Rear wall of an outdoor battery cabinet that stands against a building.

- Datum: middle of the lower edge; x to the side, z up, in mm.
- Floor and top butt against its inner face at z 0 to 2 and 1,323 to 1,325.
- Side walls: inner faces at x ±748. Each has a rear flange that reaches in to x ±725 and lies behind this wall; the bend between them has a 2 mm inside radius.
- Mounting plate with the conversion gear: hangs on four M8 studs at x ±640, z 115 and 1,235. It weighs about 60 kg, with its centre some 100 mm in front of the wall.
- Wiring ducts: M5 studs at x -430 and 480, z 1,289; x ±80, z 48; x ±700, z 85 and 1,131.
- IP54; damp behind, and out of reach once installed.
- 300 a year.

A plain flat sheet is enough here, because floor, top and side flanges hold it along all four edges. It is 2 mm galvanised steel, 1,492 x 1,325 mm, cut by laser, welded in and coated with the shell.

The width follows from the side walls' bends. At x ±746 the sheet ends exactly where the 2 mm inside radius begins, so it lies flat on the flanges, with 21 mm of lap for welding. A wider sheet would ride up on the bends.

The gear loads the wall lightly. Its weight is 60 x 9.81 = 590 N, or 147 N on each stud. Its overhang pulls the upper pair with 590 x 100 / 1,120 = 53 N.

These four studs are welded on and need no holes. The ducts' eight M5 studs are pressed into 5 mm holes and fill them. No screw therefore passes through the wall, and nothing has to be tightened from behind.

CAD program (OpenSCAD, mm):

```openscad
// Back, drawn where it sits in the cabinet: the middle of its lower edge, the brief's datum, is at x = 0, z = 85,
// and its inner face at y = 646. Heights here are therefore 85 more than in the brief.

$fn = 96;

WIDTH = 1500;
DEPTH = 650;
HALF = WIDTH / 2;
SHEET = 2;
PLINTH_H = 85;
TOP_Z = 1410;
WALL_X = HALF - SHEET;
BACK_Y = DEPTH - 2 * SHEET;  // inner face of the back
// lengths of the ducts
TOP_DUCT = 1050;
SIDE_DUCT = 1186;
FLOOR_DUCT = 300;
// centres of the ducts, [x, z]
TOP_DUCT_AT = [25, 1374];
SIDE_DUCT_AT = [700, 693];
FLOOR_DUCT_AT = [0, 133];
DUCT_FIX = 70;  // from a duct's end to its fixing
STUD_D = 5;
SIDES = [-1, 1];
eps = 0.01;

function duct_fixings(length) = [for (s = SIDES) s * (length / 2 - DUCT_FIX)];

// Holes through the back, at [x, z] centres.
module holes(centres, d) {
    for (c = centres)
        translate([c[0], BACK_Y - eps, c[1]])
            rotate([-90, 0, 0])
                cylinder(d = d, h = SHEET + 2 * eps);
}

studs = [
    for (u = duct_fixings(TOP_DUCT)) TOP_DUCT_AT + [u, 0],
    for (u = duct_fixings(FLOOR_DUCT)) FLOOR_DUCT_AT + [u, 0],
    for (s = SIDES, u = duct_fixings(SIDE_DUCT)) [s * SIDE_DUCT_AT[0], SIDE_DUCT_AT[1] + u]
];

difference() {
    translate([SHEET - WALL_X, BACK_Y, PLINTH_H])
        cube([2 * (WALL_X - SHEET), SHEET, TOP_Z - PLINTH_H]);
    holes(studs, STUD_D);
}
```
